The tail end of a drone's fuselage needs a plate that carries the pusher motor.

- Datum: the motor's axis, which is the fuselage's.
- The tail's opening is 110.8 mm across. Inside it, a ring has four M4 threads on a 100 mm circle, at 45 degrees.
- Behind the plate: the motor, with a 26 mm pilot 1.4 mm long and four M4 threads, 7 mm deep, on a 36 mm circle at 45 degrees.
- In front: a bracket that guides a control rod through the motor's hollow shaft. It has a 26 mm pilot, also 1.4 mm long, and two M4 threads 38 mm to starboard, 14 above and below the axis.
- Rod and shaft must share one axis.
- Three 4.5 mm motor leads pass 29 mm below the axis, and a 4 mm hose 41 mm below it. The motor needs cooling air from the fuselage.
- Loads: 60 N forward, 3.5 N m about the axis.
- 40 a year.

One 26 mm hole does the aligning. The motor's pilot enters from behind and the rod guide's from in front, so both centre on the same edge. Together they take 2.8 mm, which is why the plate is 3 mm thick.

That thickness also suits the screws: M4 x 8 leaves 5 mm in the motor's threads. The load is light. On the 100 mm circle 3.5 N m is only 70 N, shared by four screws.

Aluminium stays flat under a warm motor and carries some of its heat away. The plate is a plain disc of 110 mm, 0.4 mm clear in the opening, so with the spinner off the whole drive comes out to the rear with four screws.

Three slots of 34 x 20 mm lie above, below and to port. They let air through to the motor, and the lower one takes the leads and the hose. The starboard side stays solid for the bracket.

A sharp lower slot would chafe what passes through it: its edge is only 1.75 mm from the leads and 2 mm from the hose, and the motor shakes them. So that edge is rounded by 0.5 mm on both faces, and the three leads together and the hose each get a braided sleeve, no more than 1 mm thick, where they pass. That still leaves 0.75 mm beside the leads and 1 mm beside the hose. Each sleeve is tied to what it covers in front of the plate, so that it can't creep back into the turning motor.

It is cut flat by laser, then drilled, and the lower slot's edge is rounded with a corner-rounding cutter from both faces. The middle hole is cut 1 mm small and bored to 26 H7, since a laser's taper and its error of about 0.1 mm could jam a pilot or leave it loose.

The part in build123d (millimetres):

```python
"""Firewall. The origin is on the motor's axis, in the plate's rear face: x is to port, y is up and z is forward."""

from build123d import *

MOTOR_PCD = 36
MOTOR_PILOT = (26, 1.4)
FIREWALL_D, FIREWALL_T, FIREWALL_PCD, BRACKET_SCREWS = 110, 3, 100, [(-38, 14), (-38, -14)]

with BuildPart() as firewall:
    with BuildSketch():
        Circle(FIREWALL_D / 2)
        Circle(MOTOR_PILOT[0] / 2, mode=Mode.SUBTRACT)  # centres both the motor and the pitch rod's guide
        for pcd in (MOTOR_PCD, FIREWALL_PCD):
            with PolarLocations(pcd / 2, 4, 45):
                Circle(2.25, mode=Mode.SUBTRACT)
        with Locations(*BRACKET_SCREWS):
            Circle(2.25, mode=Mode.SUBTRACT)
        with PolarLocations(35, 3, -90, 270):  # cooling air, and the motor's lead
            SlotOverall(34, 20, rotation=90, mode=Mode.SUBTRACT)
    extrude(amount=FIREWALL_T)
    levels = firewall.edges().group_by(Axis.Z)  # the rear face's edges come first and the front face's last
    fillet([edge for edge in levels[0] + levels[-1] if (edge @ 0.5 + Vector(0, 35, 0)).length < 18], 0.5)  # the lower slot's, so that they don't chafe the leads and the hose

result = firewall.part
```
